- Closes the left end of the equipment bay in an outdoor drone dock, and carries its air conditioner. 150 a year.
- Datum: heights from the ground, widths from the bay's middle, depths from the wall's outer face.
- Bay skin, 1.5 thick: upright at ±550 from 565 to 641, then 45° slopes to ±120 at 135; its bends are 3.5 outside. Its own top rims are 22 wide.
- Deck underside at 641; M4 screws at ±360, 13 inward.
- Pivot plate on the inner face: ±65 wide, 575 to 735 high. It brings in up to 1.02 kN, acting 88 outside the wall.
- Air conditioner, 11 kg: body 296 x 236, centre at 360; flange 340 x 280; M5 screws ±161 and ±107 from its centre.
- Gear guard above 508: M5 screws at ±335, heights 524 and 598.
- Rain outside; nuts can't be held from inside.

The wall has to close the skin's section, hold 11 kg and pass the pivot's load into the bay. I cut it by laser from 2 mm DC01 sheet. It is welded to the skin's end and painted. Its outline follows the skin, with 3.5 mm corners to match the bends.

The top is folded inward as a 23 mm rim, which carries the deck's nuts and stiffens the edge. The rim stops at ±69 to let the pivot plate through with 4 to spare. It ends at ±526, 2 short of the skin's rims.

The opening is 300 x 240, which gives the air conditioner's body 2 all round. Holes of 6.4 and 5.4 take M5 and M4 clinch nuts, so every screw goes in from outside.

The pivot's load makes up to 1020 N x 88 mm = 90 N m across thin sheet. Stiffness there is still to be tested. The outer edge is broken 0.3 for the paint.

CAD program (CadQuery, mm):

```python
"""Cooler wall."""

import cadquery as cq

EDGE_BREAK = 0.3  # on the open cut edges of sheets that are too large to tumble
BAY_L, BAY_W, BAND_Z, FLOOR_Z = 1348, 1100, 565, 135  # its front and rear fall at 45 degrees below the band
SHELL_T, WALL_T, BEND_R, BAY_RIM = 1.5, 2, 2, 22
DECK_Z = 645
DECK_T = 4
COOLER_W = 296
COOLER_H = 236
COOLER_Z = 360
COOLER_LAP = 22
BAY_X, BAY_Y = BAY_L / 2, BAY_W / 2
RIM_Z = DECK_Z - DECK_T
FLOOR_Y = BAY_Y - (BAND_Z - FLOOR_Z)
BAY_SECTION = [(-BAY_Y, RIM_Z), (-BAY_Y, BAND_Z), (-FLOOR_Y, FLOOR_Z), (FLOOR_Y, FLOOR_Z), (BAY_Y, BAND_Z), (BAY_Y, RIM_Z)]
COOLER_SCREWS = [(i * (COOLER_W + COOLER_LAP + 4) / 2, j * (COOLER_H - COOLER_LAP) / 2) for i in (-1, 1) for j in (-1, 1)]
WALL_SCREWS = [(s * (BAY_X - 13), y) for s in (-1, 1) for y in (-360, 360)]
LOBE_W = 130
GUARD_W = 560
GUARD_FOOT = 66
GUARD_BOTTOM = 508
GUARD_SCREW_Z = 598
GUARD_SCREWS = [(s * (GUARD_W / 2 + GUARD_FOOT - 11), z) for s in (-1, 1) for z in (GUARD_BOTTOM + 16, GUARD_SCREW_Z)]
CLINCH = {4: 5.4, 5: 6.4}
WALL_RIM = cq.Plane(origin=(0, RIM_Z, 0), xDir=(1, 0, 0), normal=(0, 1, 0))
WALL_NUTS = [(y, BAY_X - x) for x, y in WALL_SCREWS if x > 0]


def holes(points, d, plane):
    """Drills for holes from a plane through the sheet."""
    return cq.Workplane(plane).pushPoints(points).circle(d / 2).extrude(-WALL_T)


def end_wall():
    """Its outer face lies on z = 0, and y is the height above the ground."""
    top, inner, outer = RIM_Z - BEND_R - WALL_T, LOBE_W / 2 + 4, BAY_Y - BAY_RIM - 2
    wall = (
        cq.Workplane("XY")
        .polyline([(y, min(z, top)) for y, z in BAY_SECTION])
        .close()
        .extrude(-WALL_T)
        .edges("|Z")
        .edges("not >Y")
        .fillet(BEND_R + SHELL_T)
        .faces(">Z")
        .edges("not >Y")
        .chamfer(EDGE_BREAK)
    )
    for start in (-outer, inner):
        flange = (
            cq.Workplane("YZ", origin=(start, 0, 0))
            .moveTo(RIM_Z, -BAY_RIM - 1)
            .lineTo(RIM_Z, -BEND_R - WALL_T)
            .tangentArcPoint((top, 0), relative=False)
            .lineTo(top - 1, 0)
            .lineTo(top - 1, -WALL_T)
            .lineTo(top, -WALL_T)
            .tangentArcPoint((RIM_Z - WALL_T, -BEND_R - WALL_T), relative=False)
            .lineTo(RIM_Z - WALL_T, -BAY_RIM - 1)
            .close()
            .extrude(outer - inner)
        )
        wall = wall.union(flange)
    wall = wall.cut(holes(WALL_NUTS, CLINCH[4], WALL_RIM))  # drilled after welding, in a jig with the deck's pattern
    return wall.cut(holes(GUARD_SCREWS, CLINCH[5], cq.Plane.XY()))


at = cq.Plane.XY(origin=(0, COOLER_Z, 0))
opening = cq.Workplane(at).rect(COOLER_W + 4, COOLER_H + 4).extrude(-WALL_T).edges("|Z").fillet(5)
wall = end_wall().cut(opening).cut(holes(COOLER_SCREWS, CLINCH[5], at))

result = wall
```
